Some titrants spoil in light, so the glass syringe of a laboratory burette needs shading all round, while the user must still spot air bubbles through a window in the casing. From the seat on the syringe's base, the glass is 30 mm across and 83.5 mm long, and a collar of 33.5 mm holds its lowest 5 mm. The casing's bore narrows from 45.6 mm at the seat to 44.1 mm near the top, and the underside of the valve lies 87 mm up. The window is 22.5 mm wide and runs from 8 to 84 mm. The part carries no load, sees 10 to 40 °C and perhaps a drop of dilute acid or alkali, and goes in from below before the base. We need 1,500 a year.

Shade on every side with a clear view in means a transparent dark tube, not an opaque one with a slot: a slot would let light in just where the window is. Tinted polycarbonate is tough and is sold as extruded tube, so the only work is cutting to length, and no mould is needed.

The tube is 43 mm outside with a 1.5 mm wall. It passes the casing's narrow end with about 0.5 mm free all round, and its 40 mm bore clears the 33.5 mm collar.

At 86.5 mm long it covers the whole glass and the full height of the window. It stands on the base and stops 0.5 mm short of the valve, so it is held in both directions without a fastening, and the base can always snap home.

The part in FreeCAD (millimetres):

```python
"""Light shield."""

import FreeCAD as App
import Part
from FreeCAD import Vector

VALVE_Z = 273
GLASS_Z = (172, 255.5)
SHIELD_D, SHIELD_WALL = 43, 1.5
VALVE_H = 14

SHIELD_L = VALVE_Z - VALVE_H - GLASS_Z[0] - 0.5
d = SHIELD_D
bore = SHIELD_D - 2 * SHIELD_WALL
length = SHIELD_L

result = Part.makeCylinder(d / 2, length).cut(Part.makeCylinder(bore / 2, length))
Part.show(result)
```
